- In a robot's drive cover, this part holds the plastic lid down and backs it when someone leans on it with 100 N at the far end.
- Datum: the centre line of a bracket's 24 mm wide top face, above the drive's axis. x runs out along the drive, y across it, to the right as you look along x with the lid on top.
- The bracket has two M5 threads, 11 mm deep, at x = 0, y = 18 and -5. A casting begins at x = -12.
- Four M6 lid screws come down at x = 0 and 39, y = ±35.5.
- The lid's inner face lies 9.5 mm above the bracket, with a 2.3 mm foam seal to be squeezed by about a third.
- Back the lid to x = 250 at least. A motor plug at x = 221, y = 0 reaches to 13 mm below the bracket's top.
- A 4.4 mm cable wants tying at x = 102 and 157, near y = 44.
- Dry hall, some splashes. 900 a year.

The lid sits 9.5 mm up and the squeezed seal takes 1.5, which leaves an 8 mm plate. I cut it from 5052 sheet by laser, then drill, tap and paint it. No bends are needed.

The outline is 270 × 96 mm. A solid head, 85 mm long, takes the two countersunk M5 screws and has the four M6 threads tapped through its full 8 mm. Beyond it a 170 × 56 mm opening leaves a frame with 20 mm rails, so the motor plug can be reached from above.

The weakest place is beside the first tie slot, where 34 mm of rail width is left. A 100 N push at the end bends it with 16.9 N m, which gives 47 MPa, far below yield. The end dips about 3 mm, and the plug is 13 mm below.

Two 22 × 6 mm slots in the inner rail take the cable ties.

The model, in CadQuery:

```python
"""Lid carrier. Its head takes the lid's screws, its tail backs the lid against a push, and the encoder cable is tied to its inner rail.

The origin is on the robot's upright centre line, level with the bracket's top. The brief's datum lies at X = -48, Y = -125;
its x runs toward -X and its y toward +Y."""

import cadquery as cq

CLEAR = {2.5: 2.9, 3: 3.4, 4: 4.5, 5: 5.5, 6: 6.6, 8: 9}
SHOULDER_R = 125
SEAT_X = -36
BRACKET_T = 24
CARRIER_T = 8
CARRIER_W = 96
CARRIER_L = 270
TIE_X, TIE_Y = (-150, -205), -81  # cable ties

BRACKET_MID = SEAT_X - BRACKET_T / 2
LID_SCREWS = [(x, -SHOULDER_R + y) for x in (BRACKET_MID, -87) for y in (-35.5, 35.5)]
CARRIER_SCREWS = [(BRACKET_MID, y) for y in (-107, -130)]

MID_X = SEAT_X - 2 - CARRIER_L / 2

window = (
    cq.Workplane("XY", origin=(MID_X - 35, -SHOULDER_R, 0))
    .rect(CARRIER_L - 100, CARRIER_W - 40)
    .extrude(CARRIER_T)
    .edges("|Z")
    .fillet(10)
)
tie_slots = (
    cq.Workplane("XY")
    .pushPoints([(x, TIE_Y - 7) for x in TIE_X])
    .slot2D(22, 6)
    .extrude(CARRIER_T)
)

carrier = (
    cq.Workplane("XY", origin=(MID_X, -SHOULDER_R, 0))
    .rect(CARRIER_L, CARRIER_W)
    .extrude(CARRIER_T)
    .edges("|Z")
    .fillet(6)
    .cut(window)
    .cut(tie_slots)
)

# M5 countersunk screws into the bracket
carrier = (
    carrier.faces(">Z")
    .workplane(origin=(0, 0, 0))
    .pushPoints(CARRIER_SCREWS)
    .cskHole(CLEAR[5], 2.24 * 5, 90)
)

# M6 tapped through for the lid
carrier = (
    carrier.faces(">Z")
    .workplane(origin=(0, 0, 0))
    .pushPoints(LID_SCREWS)
    .hole(6)
)

result = carrier
```
